Across the front of a delivery robot, above its doors, runs a brow that houses a depth camera and two range sensors. Datum is the middle of its front face. A camera bezel fills an opening of 206 × 38 mm there, and the sensors' frames fill openings of 44 × 36 mm at 145 mm either side, on a face bowed at 700 mm radius. Below, the bar is glued behind a 3 mm front shell whose edge lies 42 mm down and 2.5 mm back; the shell leans back 4.4 degrees. The shell's flanks are 457 mm apart inside at the rear and taper 1.2 degrees each toward the front, and the deck's front edge, 108 mm back and with its underside 36.6 mm up, rests over the bar's top. The deck falls 2 degrees toward the front. It must take a 100 N shove and shed splashes. Yearly need is 200; a hard tool is affordable.

The bar is glued on its outside and carries window frames on its inside, so both faces must be true. A formed sheet is true on one face only and thins in the corners. The bar is therefore moulded in ABS with an even 3 mm wall.

It is a hood, open below and behind, and the mould pulls front to back. The bow, the flanks' taper and the sloping top all open toward the rear, and the lower edge has 1 degree of draft. The three openings run in the same direction, so there are no slides.

The lower edge reaches about 8 mm behind the shell in front, and the top runs 15 mm under the deck's edge. Both laps give the glue or seal a seat, and the upper one leads water outward. Beyond 189 mm from the middle, facets at 38 degrees run back to the flanks.

CAD program (CadQuery, mm):

```python
"""Sensor bar, where it stands in the robot: the origin is on the floor in the robot's middle plane, -y is forward and z is up.
The datum, the middle of the bar's front face, is at (0, -319, 750)."""

from math import cos, radians, sin, sqrt, tan
import cadquery as cq

WALL = 3  # moulded ABS; the front shell's wall is the same
BOND = 0.2
GLUED = WALL + BOND
FRONT_Y, FRONT_LEAN, BOW_R, CORNER_R = -371, 4.4, 700, 42  # the front's crown at floor level; it leans back, and its corners begin outside the door opening
FLANK_X, FLANK_TAPER = 229, 1.2  # the flanks widen toward the rear, which is the front shell's draft
DECK_Z = 797
DECK_SLOPE = 2
SHOULDER_R = 25
BAR_Z = 708
BAR_Y = -319
BAR_X = 189
BAR_CHIN = 723
BAR_FACET = 38
BAR_BACK_Y = -196
WINDOW_Z, CAMERA_WINDOW, RANGE_WINDOW, RANGE_X = 750, (206, 38), (44, 36), 145
SIDES = (-1, 1)
FRONT = cq.Plane((0, FRONT_Y, 0), (1, 0, 0), (0, sin(radians(FRONT_LEAN)), cos(radians(FRONT_LEAN))))
DECK = cq.Plane((0, 0, DECK_Z), (1, 0, 0), (0, -sin(radians(DECK_SLOPE)), cos(radians(DECK_SLOPE))))


def slope(angle):
    return tan(radians(angle))


def beyond(plane, offset=0):
    """All that lies on the normal's side of the plane, for trimming."""
    return cq.Workplane(plane).workplane(offset=offset).rect(2000, 2000).extrude(1000)


def flanks(depth, length):
    x = lambda y: FLANK_X + y * slope(FLANK_TAPER) - depth / cos(radians(FLANK_TAPER))
    return [(s * x(y), y) for s, y in ((-1, -60), (1, -60), (1, length), (-1, length))]


def plan(depth, length=420):
    """The body seen from above: bowed front, round corners and tapered flanks."""
    points = flanks(depth, length)
    return (
        cq.Sketch()
        .push([(0, BOW_R)])
        .circle(BOW_R - depth)
        .reset()
        .polygon(points + points[:1], mode="i")
        .reset()
        .vertices("<Y")
        .fillet(CORNER_R - depth)
        .reset()
    )


def bar_trunk(d):
    """The body's flanks and shoulders, which bound the bar."""
    return (
        cq.Workplane(FRONT)
        .workplane(offset=560)
        .polyline(flanks(d, 260))
        .close()
        .extrude(340)
        .cut(beyond(DECK, -d))
        .faces(">Z")
        .edges()
        .filter(lambda e: abs(e.Center().x) > 100)
        .fillet(SHOULDER_R - d)
    )


def bar_lap(depth):
    """The lap that lies behind the front shell, chamfered along its top."""
    lap = (
        cq.Workplane(FRONT)
        .workplane(offset=560)
        .placeSketch(plan(GLUED + depth, 145))
        .extrude(340)
        .cut(beyond(cq.Plane.XY(), BAR_CHIN + 10 - depth))
    )
    top = lap.faces(">Z")
    rim = top.edges("<Y")  # the chamfer runs on round the corners and along the flanks
    across, down = 12 - 0.45 * depth, 18 - 0.7 * depth
    # the first length is measured on the edge's first face
    first = rim.val().ancestors(lap.val(), "Face").Faces()[0]
    return rim.chamfer(across, down) if first.isSame(top.val()) else rim.chamfer(down, across)


def bar_form(depth):
    """The sensor bar's brow with its facets, on the lap that lies behind the front shell."""
    d, r = GLUED + depth, BOW_R - depth
    crease = (BAR_X, BAR_Y + BOW_R - sqrt(BOW_R ** 2 - BAR_X ** 2))
    brow = (
        cq.Workplane("XZ", origin=(0, BAR_Y + BOW_R, 0))
        .polyline([(0, BAR_Z - 12), (r - 19, BAR_Z - 12 + 0.3 * depth), (r, BAR_CHIN + 0.3 * depth), (r, 830), (0, 830)])
        .close()
        .revolve(360, (0, 0, 0), (0, 1, 0))
    )
    brow = brow.intersect(
        cq.Workplane("XY", origin=(0, -340, 600)).box(520, BAR_BACK_Y + 30 + 340, 240, centered=(True, False, False))
    )
    for s in SIDES:
        facet = cq.Plane((s * crease[0], crease[1], 0), (0, 0, 1), (s * cos(radians(BAR_FACET)), -sin(radians(BAR_FACET)), 0))
        brow = brow.cut(beyond(facet, -depth))
    brow = brow.edges("|Z").filter(lambda e: abs(abs(e.Center().x) - BAR_X) < 6).fillet(12 - depth)
    brow = (
        brow.cut(beyond(DECK, -d))
        .faces(">Z")
        .edges()
        .filter(lambda e: e.Center().y < -220 and abs(e.Center().x) < 250)
        .fillet(7 - depth)
    )
    return brow.intersect(bar_trunk(d)).union(bar_lap(depth))


def bar_windows():
    face = cq.Workplane("XZ", origin=(0, -270, WINDOW_Z))
    camera = face.slot2D(*CAMERA_WINDOW).extrude(70)
    ranges = face.pushPoints([(s * RANGE_X, 0) for s in SIDES]).rect(*RANGE_WINDOW).extrude(70).edges("|Y").fillet(8)
    return camera, ranges


def bar_outside():
    """As the mould's cavity gives it; its lower edge has draft."""
    back = cq.Plane((0, BAR_BACK_Y, 0), (1, 0, 0), (0, 1, 0))
    lower_edge = cq.Plane((0, BAR_BACK_Y, BAR_Z - 10), (1, 0, 0), (0, -sin(radians(1)), -cos(radians(1))))
    return bar_form(0).cut(beyond(back)).cut(beyond(lower_edge))


part = bar_outside().cut(bar_form(WALL))
for window in bar_windows():
    part = part.cut(window)

result = part
```
